- Upright of a T-shaped handle on a vessel lid. Two handles lift the lid with all it carries.
- Datum: the lid's top face, on the axis of the handle's hole.
- Lid: rim 4 mm thick, with a plain 5.5 mm hole, reachable from below while the lid is off.
- Crossbar: 304, 15 mm thick and 78 mm long, lying across the post. Its underside is to be 34.5 mm above the lid, for gloved fingers. It has a round seat, 9.6 mm wide, with a flat floor 3 mm above that underside.
- Load: at most 120 N for the lid, 60 N a handle. The hand may pull at one end of the bar, 39 mm off the axis.
- Steam at 121 °C, detergent, 70% ethanol.
- 600 a year.

A pull at the bar's end bends the post, and its weakest part is the threaded foot. With 9.5 mm outside and a 5 mm thread, the section modulus is 78 mm³: 60 × 39 / 78 = 30 MPa, which 304 bears easily.

- **Length:** 37.5 mm, made up of 34.5 mm of finger room and 3 mm inside the bar's seat.
- **Diameter:** 9.5 mm, which drops into the 9.6 mm seat and stands square there for welding. The bar is 304 too.
- **Foot:** an M5 thread, 10 mm deep, to suit the lid's 5.5 mm hole. A stock M5 x 12 screw with a 1 mm washer passes the 4 mm rim and enters by 7 mm, so it can't bottom before it clamps.
- **Top:** the drilled hole ends 13 mm up, so the welded end is solid.
- **Process:** turned from round bar, with 0.3 mm chamfers, and passivated. A plain cylinder is easy to wipe clean.

CAD program (build123d, mm):

```python
"""Handle post."""

from build123d import *

POST_D, POST_LENGTH, POST_TAP = 9.5, 37.5, 10


def turned(*points, mode=Mode.ADD):
    """Revolves an outline of (diameter, z) points about the z axis."""
    corners = [(d / 2, 0, z) for d, z in dict.fromkeys(points)]
    revolve(Face(Wire.make_polygon(corners)), Axis.Z, mode=mode)


def step(d, z0, z1, low=0, high=0):
    """A diameter from z0 to z1, with chamfers at its low and high end."""
    turned((0, z0), (d - 2 * low, z0), (d, z0 + low), (d, z1 - high), (d - 2 * high, z1), (0, z1))


def bore(d, z0, z1, low=0, high=0):
    """A bore from z0 to z1, with chamfers at its mouths."""
    turned((0, z0), (d + 2 * low, z0), (d, z0 + low), (d, z1 - high), (d + 2 * high, z1), (0, z1), mode=Mode.SUBTRACT)


with BuildPart() as post:
    step(POST_D, 0, POST_LENGTH, 0.3, 0.3)
    bore(5, 0, POST_TAP)
    turned((0, 0), (4.2, 0), (4.2, POST_TAP + 2), (0, POST_TAP + 3.26), mode=Mode.SUBTRACT)

result = post.part
```
